A drive shaft of 10 mm diameter leaves its housing with a belt pulley on the overhanging end. Two ball bearings, 10 x 22 x 6 mm, share one bore of 21.985 mm that runs 47 mm deep from the housing's face to a shoulder. One bearing sits on the shoulder, and the other must end flush with the face. This part keeps them apart. The outer rings stand still, and their flat end faces lie between 18.5 and 22 mm diameter. The inner rings, 13.8 mm over their lands, turn with the shaft at up to 700 rpm. The outer bearing is pushed home against this part with up to 500 N. Two per machine and 300 machines make 600 a year.

The length follows from the bore: 47 - 2 x 6 = 35 mm. That puts the bearing centres 41 mm apart, which keeps the load from the overhung belt low.

The spacer may touch only the outer rings. Its 18 mm bore clears the turning inner rings by 2.1 mm all round, while its end still covers the outer ring's flat face. The outside is 21.8 mm, so it slides into the 21.985 bore by hand and takes no part in locating anything.

Pressing in the second bearing puts 500 N on a section of 119 mm², about 4 MPa, so 6061 is ample. It is turned from bar, parted off and faced. The two ends must be parallel, since they set the outer bearing square.

The part in FreeCAD (millimetres):

```python
"""Bearing spacer."""

import FreeCAD as App
import Part
from FreeCAD import Vector

SHAFT_SEAT, SHAFT_BEARING_W = (22, 47), 6  # bore and depth of the seat in the housing, and the width of each of its two bearings


def sleeve(outer, bore, length):
    return Part.makeCylinder(outer / 2, length).cut(Part.makeCylinder(bore / 2, length))


BEARING_SPACER = (SHAFT_SEAT[0] - 0.2, 18, SHAFT_SEAT[1] - 2 * SHAFT_BEARING_W)

result = sleeve(*BEARING_SPACER)
Part.show(result)
```
